- Holds a rechargeable battery pack under the top deck of a walking robot that gets carried, tipped and knocked.
- Pack: 51 x 72.5 x 14.5 mm, 135 g. The strap crosses it along the 72.5 mm direction.
- Two foam pads, 3 mm thick when free, lie between pack and deck. They should be squeezed to 2 mm.
- The deck has two M3 threads, 45.25 mm either side of the pack's centre.
- A circuit board begins 54 mm from that centre.
- A teacher must change the pack without tools, sliding it out sideways. One of the screws may be a thumb screw with a 6 mm collar.
- 300 needed each year.

The strap has to press the pack up by a set amount and still let it slide out sideways, which suits a hat section open at both sides. At 300 a year it is laser cut from 1 mm aluminium and folded, with no tool to pay for.

The inside height is 16.5 mm: 14.5 for the pack and 2 for the squeezed pads. With the feet flat on the deck the squeeze is therefore right, however hard the screws are turned. Inside length is 73.5 mm, 0.5 mm clear at each end of the pack.

The feet reach 49.75 mm from the centre, short of the circuit board, and have 3.4 mm holes. Backing off one screw lets that end drop and frees the pads. The strap is 16 mm wide, with 1 mm inside bend radii, and the feet have rounded corners because fingers work there.

The part in FreeCAD (millimetres):

```python
"""Pack strap. A hat section that draws the pack onto its two pads.

Drawn upside down: z = 0 is the underside of the deck, z points down from it, and the origin lies at the pack's centre.
"""

import FreeCAD as App
import Part
from FreeCAD import Vector

BOARD_R = 2
PACK = (51, 72.5, 14.5)
PAD = 2
STRAP_T, STRAP_W, STRAP_R, STRAP_FOOT, STRAP_ROOM, STRAP_HOLE, STRAP_EDGE = 1, 16, 1, 12, 0.5, 3.4, 4.5
STRAP_REACH = PACK[1] / 2 + STRAP_ROOM + STRAP_T + STRAP_FOOT
STRAP_HOLES = [(0, j * (STRAP_REACH - STRAP_EDGE)) for j in (-1, 1)]


def outline(corners):
    """A face in the YZ plane through square corners (y, z, radius)."""
    points = [Vector(0, y, z) for y, z, radius in corners]
    edges = []
    last = points[-1] + (points[0] - points[-1]).normalize() * corners[-1][2]
    for i, point in enumerate(points):
        radius = corners[i][2]
        back = (points[i - 1] - point).normalize()
        ahead = (points[(i + 1) % len(points)] - point).normalize()
        start, end = point + back * radius, point + ahead * radius
        edges.append(Part.LineSegment(last, start).toShape())
        if radius:
            centre = point + (back + ahead) * radius
            middle = centre - (back + ahead).normalize() * radius
            edges.append(Part.Arc(start, middle, end).toShape())
        last = end
    return Part.Face(Part.Wire(edges))


def both_sides(half):
    return outline(half + [(-y, z, radius) for y, z, radius in reversed(half)])


inner, height = PACK[1] / 2 + STRAP_ROOM, PACK[2] + PAD
outer, big = inner + STRAP_T, STRAP_R + STRAP_T
half = [(inner, height, STRAP_R), (inner, 0, big), (STRAP_REACH, 0, 0), (STRAP_REACH, STRAP_T, 0), (outer, STRAP_T, STRAP_R), (outer, height + STRAP_T, big)]

profile = both_sides(half).translated(Vector(-STRAP_W / 2, 0, 0))
hat = profile.extrude(Vector(STRAP_W, 0, 0))
ends = [
    e for e in hat.Edges
    if abs(abs(e.CenterOfMass.y) - STRAP_REACH) < 1e-4
    and abs(e.CenterOfMass.z - STRAP_T / 2) < 1e-4
]
hat = hat.makeFillet(BOARD_R, ends)
for x, y in STRAP_HOLES:
    hat = hat.cut(Part.makeCylinder(STRAP_HOLE / 2, STRAP_T + 2, Vector(x, y, -1)))

result = hat
Part.show(result)
```
